The motor drive of a robot joint makes 6 W of heat at full load in three half bridges under its circuit board. This part leads that heat into the aluminium plate below.

Take the joint axis, on the plate's top face, as datum.

- The board's underside is 12 mm above the plate.
- The half bridges lie in a row 26.2 mm from the axis, one in the middle and one 13 mm to each side.
- Soft insulating pads, 10 x 8 mm and 3 mm thick when free, 6 W/mK, go under them and should be squeezed by about a sixth between this part and the board's underside; the half bridges sink into them.
- The plate has two M2.5 threads in the same row, 6.5 mm each side of the middle.
- A wheel of 20.9 mm radius turns round the axis; the rubber grommet of the motor leads begins 30.6 mm from it.
- No metal may touch the board.

A plain bar does this job. It is sawn from 6061 flat bar, faced on both sides for good contact and drilled.

The height follows from the pads: 12 mm less 2.5 mm of squeezed pad leaves 9.5 mm. A length of 37 mm carries all three pads, which span 36 mm. The 8 mm width matches them and leaves 1.3 mm to the turning wheel and 0.4 mm to the grommet.

The two screws stand between the pads in 5 mm counterbores, 4.5 mm deep. The pads are only 3 mm apart, so each counterbore reaches 1 mm under the pad on either side; together they take 11 mm² from the pads' 240. An M2.5 head is 2.5 mm high, so it ends 2 mm below the face, clear of the live parts above.

The pads are the main resistance: 0.0025 / (6 × 0.00023) = 1.8 K/W, or about 11 K at 6 W. The aluminium adds only about 0.2 K/W, so copper would gain almost nothing.

CAD program (build123d, mm):

```python
"""Heat block. On thermal paste, it leads the board's 6 W at full load through the gap pads into the rear plate, and so to the housing, at about 2.5 K a watt."""

from collections import namedtuple
from build123d import *

PITCH = {2: 0.4, 2.5: 0.45, 3: 0.5, 4: 0.7, 5: 0.8, 6: 1, 8: 1, 9: 0.5, 12: 1}  # M8, M9 and M12 are fine threads
CLEARANCE = {2: 2.4, 2.5: 2.9, 3: 3.4, 4: 4.5, 5: 5.5, 6: 6.6}
HEAT_BLOCK, HEAT_BLOCK_Y, HEAT_SCREW_SUNK = (37, 8, 9.5), 26.2, 4.5  # under the board's half bridges
BRIDGE_PITCH = 13
UP = (Align.CENTER, Align.CENTER, Align.MIN)
Holes = namedtuple("Holes", "places d depth thread sink counter reamed point", defaults=(0, 0, None, False, 0))


def half_section(outline):
    return Face(Wire.make_polygon([(r, 0, z) for r, z in outline]))


def drill(*patterns):
    """Cuts hole patterns into the part that is being built."""
    for holes in patterns:
        r = holes.d / 2
        wall = [(r, -holes.depth)]
        if 0 < holes.thread < holes.depth:
            core = r - PITCH[holes.d] / 2
            wall = [(core, -holes.depth), (core, -holes.thread), (r, -holes.thread)]
        if holes.sink:
            wall += [(r, r - holes.sink / 2), (holes.sink / 2 + 0.95, 0.95)]
        if holes.counter:
            wall += [(r, -holes.counter[1]), (holes.counter[0] / 2, -holes.counter[1])]
        cutter = Solid.revolve(half_section([(0, -holes.depth - holes.point), *wall, (wall[-1][0], 1), (0, 1)]), 360, Axis.Z)
        add([place * cutter for place in holes.places], mode=Mode.SUBTRACT)


def heat_screws(z):
    return [Pos(side * BRIDGE_PITCH / 2, HEAT_BLOCK_Y, z) for side in (1, -1)]


def heat_block_holes():
    return [Holes(heat_screws(HEAT_BLOCK[2]), CLEARANCE[2.5], HEAT_BLOCK[2], counter=(5, HEAT_SCREW_SUNK))]


with BuildPart() as block:
    with Locations((0, HEAT_BLOCK_Y)):
        Box(*HEAT_BLOCK, align=UP)
    drill(*heat_block_holes())

result = block.part
```
